The coils of a small 130 V motor must not touch the sharp ends of its steel stack, or stray toward the rotor. Design the insulator that lies on each end; two a motor, 6,000 a year.

The stack is 105 mm outside with a 60 mm bore. It has 12 teeth, each 8 mm wide, the first at 0 degrees. The slots run from 31.8 to 41.5 mm, measured along a tooth, with 2.6 mm mouths. A needle 2.2 mm wide winds 21 turns of 1 mm wire round each tooth; the end turns build up to 5.4 mm high. Paper liners 0.25 mm thick keep the wire off the slots' steel sides, and run on through the insulators to the top of their flanges. A 58.8 mm rotor passes through the bore. Four bolt heads, 8.5 mm across, must reach the steel on a 96 mm circle at 60, 120, 240 and 300 degrees. The frame reaches about 75 °C.

One moulding serves both ends. Glass-filled PA6 of V0 grade insulates, stands the heat and doesn't feed a flame.

A flange 2 mm thick repeats the stack's teeth and slots, so the needle's path stays open. Its bore is 60.4 mm, just behind the steel, so it can't touch the rotor. The outside is 96 mm, and four notches of 10 mm let the bolt heads through to the stack.

Two rings of guard walls stand 7 mm above the flange, 1.6 mm higher than the tallest end turns. The inner ones, 7.6 mm wide, keep wire away from the rotor. The outer ones, 16 mm wide, keep it off the bolts. They have 1 degree of draft.

Where the wire turns over each tooth, both top edges of the flange have a 1 mm radius between the guard walls. Square edges, with the mould parted at the top of the flange, would carry flash there and could cut the enamel.

The mould parts 1 mm below the top of the flange, at the foot of these radii, where the paper liners lie between any flash and the wire. It is gated on the rim, so the face on the steel has neither flash nor gate mark and lies flat.

The model, in FreeCAD:

```python
"""End insulator."""

import math
import FreeCAD as App
import Part
from FreeCAD import Vector

FLANGE_SCREW_R = 48
FLANGE_SCREW_ANGLES = (60, 120, 240, 300)
THROUGH_WAY = 10
STATOR_BORE = 60
SLOTS = 12
TOOTH_HALF, TOOTH_TIP, YOKE, SLOT_MOUTH = 4, 31.8, 41.5, 2.6  # a winding needle of 2.2 passes the mouth, and a lane as wide stays between the coils
INSULATOR = 2
GUARD = (1.5, 7)
INSULATOR_D = 96
EDGE_R = 1  # on the flange's top edges, where the wire turns over each tooth; the mould parts at its foot

X, Z = Vector(1, 0, 0), Vector(0, 0, 1)


def polar(r, degrees):
    return r * math.cos(math.radians(degrees)), r * math.sin(math.radians(degrees))


def around(shape, start=0):
    """One copy of a shape per slot, turned about Z."""
    return [shape.rotated(Vector(), Z, start + i * 360 / SLOTS) for i in range(SLOTS)]


def drafted(r, thick, wide, z, length, angle):
    """A block centred at r on X, drawn up from z over a length, narrowing by a draft angle."""
    x, y = thick / 2, wide / 2
    inward = length * math.tan(math.radians(angle))
    block = Part.makeWedge(-x, 0, -y, -y + inward, -x + inward,
                           x, length, y, y - inward, x - inward)
    return block.rotated(Vector(), X, 90).translated(Vector(r, 0, z))


FLANGE_SCREWS = [polar(FLANGE_SCREW_R, a) for a in FLANGE_SCREW_ANGLES]


def slot_points():
    """One stator slot about +X, from the bore round to the bore."""
    half = 180 / SLOTS
    beside_tooth = lambda u, v: App.Rotation(Z, -half).multVec(Vector(u, v, 0))
    mouth = SLOT_MOUTH / 2
    lower = [Vector(STATOR_BORE / 2 - 1, -mouth, 0), Vector(TOOTH_TIP, -mouth, 0), beside_tooth(TOOTH_TIP, TOOTH_HALF),
             beside_tooth(YOKE, TOOTH_HALF)]
    return lower + [Vector(YOKE / math.cos(math.radians(half)), 0, 0)] + [Vector(p.x, -p.y, 0) for p in reversed(lower)]


def slotted_ring(outside, bore, screw_way, thick):
    points = slot_points()
    slot = Part.Face(Part.makePolygon(points + points[:1])).extrude(Vector(0, 0, thick + 2))
    slot.translate(Vector(0, 0, -1))
    cuts = [Part.makeCylinder(bore / 2, thick + 2, Vector(0, 0, -1))]
    cuts += around(slot, 180 / SLOTS)
    cuts += [Part.makeCylinder(screw_way / 2, thick + 2, Vector(x, y, -1)) for x, y in FLANGE_SCREWS]
    return Part.makeCylinder(outside / 2, thick).cut(cuts)


def make_end_insulator():
    wall, height = GUARD
    # they keep the end turns off rotor, housing and through screws
    guards = around(drafted(TOOTH_TIP - wall / 2 + 0.1, wall - 0.2, 2 * TOOTH_HALF - 0.4, INSULATOR, height, 1))
    guards += around(drafted(YOKE + wall / 2, wall - 0.2, 4 * TOOTH_HALF, INSULATOR, height, 1))

    rounding = []  # what the radii take off both edges of each tooth
    length = YOKE - TOOTH_TIP
    for side in (-1, 1):
        y, z = side * (TOOTH_HALF - EDGE_R), INSULATOR - EDGE_R
        corner = Part.makeBox(length, 2 * EDGE_R, 2 * EDGE_R, Vector(TOOTH_TIP, min(y, y + side * 2 * EDGE_R), z))
        corner = corner.cut(Part.makeCylinder(EDGE_R, length + 2, Vector(TOOTH_TIP - 1, y, z), X))
        rounding += around(corner)

    insulator = slotted_ring(INSULATOR_D, STATOR_BORE + 0.4, THROUGH_WAY, INSULATOR)
    insulator = insulator.cut(rounding).removeSplitter()
    return insulator.fuse(guards).removeSplitter()


result = make_end_insulator()
Part.show(result)
```
